- Design the top piece of an outdoor fuse holder. It clamps the fuse link and is the moving contact for 200 A.
- Datum: the top of the holder's neck, on the axis.
- Neck: M27 × 1 male thread down to 10.5 mm below the datum; a shoulder follows at 12.5 mm.
- The link's button, 25.4 mm across and 2.5 mm thick, lies on the neck and must be gripped there.
- Above is a sprung contact leaf with a conical dimple. The dimple's mouth is 16.5 mm across and 13.5 mm above the datum. A rivet head inside it comes down to 16.7 mm.
- The leaf presses down with 88 N. The part must hold in the dimple, yet slip out sideways at 100 N or less, with friction taken as 0.2.
- A steel bracket stands 22 mm from the axis on one side.
- Crews change links on the ground, by hand and spanner.
- Rain and sleet, -40 to +40 °C, thirty years; 40,000 a year.

One piece has to clamp the link, carry 200 A and act as a detent. All its main surfaces are round, so it is turned from free-cutting brass bar, and only the hexagon is milled. Silver plating keeps the contact resistance low outdoors.

The dome's radius sets the release force. At 15 mm it meets the dimple's rim at a slope of 33 degrees, and 88 N × tan(33.4° + 11.3°) gives about 87 N. A 12 mm radius would need about 124 N, which is too much. The dome enters the dimple by 2.5 mm and stays 0.7 mm below the rivet head.

The hexagon is 17 mm across flats. At 16 mm, its flats would cut into the 16.5 mm ring where the dome touches.

The threaded cavity is 13.5 mm deep. Its roof therefore lands on the button while the mouth is still 1.5 mm above the shoulder, so tightening always grips the link. A 30 mm outside leaves 1.5 mm of wall round the thread, and is knurled for turning by hand.

The part in build123d (millimetres):

```python
"""Cap. Clamps the link's button on the neck; its grip is straight-knurled, and its domed tip, with flats for a spanner, is the moving contact.
z = 0 is the cap's mouth, 11 mm below the top of the neck once tight; CAP_Z and NECK_TOP are heights above the lower end of the fuse tube."""

from math import sqrt
from build123d import *

NECK_D = 27
NECK_TOP = 324
RELIEF_D = 27.2
RELIEF_W = 2
BUTTON_T = 2.5
CAP_Z, CAP_GRIP, CAP_H, CAP_TIP_D, CAP_TIP_Z, CAP_FLATS, CROWN_R = 313, 16, 27, 19, 18.5, 17, 15
CAP_D = 30
CAP_DEPTH = NECK_TOP + BUTTON_T - CAP_Z
HANGING = (Align.CENTER, Align.CENTER, Align.MAX)


def cap_profile():
    """The cap's outside, (r, z) from its mouth to the rim of its crown."""
    r, tip = CAP_D / 2, CAP_TIP_D / 2
    return [(r - 0.5, 0), (r, 0.5), (r, CAP_GRIP - 0.5), (tip, CAP_TIP_Z), (tip, CAP_H - CROWN_R + sqrt(CROWN_R**2 - tip**2))]


with BuildPart() as cap:
    with BuildSketch(Plane.XZ):
        with BuildLine():
            Polyline((0, CAP_H), (0, 0), *cap_profile())
            RadiusArc((0, CAP_H), cap_profile()[-1], CROWN_R)
        make_face()
    revolve(axis=Axis.Z)
    with BuildSketch(Plane.XY.offset(CAP_TIP_Z)):
        Circle(CAP_D / 2)
        RegularPolygon(CAP_FLATS / 2, 6, major_radius=False, mode=Mode.SUBTRACT)
    extrude(amount=CAP_H, mode=Mode.SUBTRACT)
    with Locations((0, 0, CAP_DEPTH)):
        Cylinder(NECK_D / 2, CAP_DEPTH, align=HANGING, mode=Mode.SUBTRACT)
        Cylinder(RELIEF_D / 2, RELIEF_W, align=HANGING, mode=Mode.SUBTRACT)

result = cap.part
```
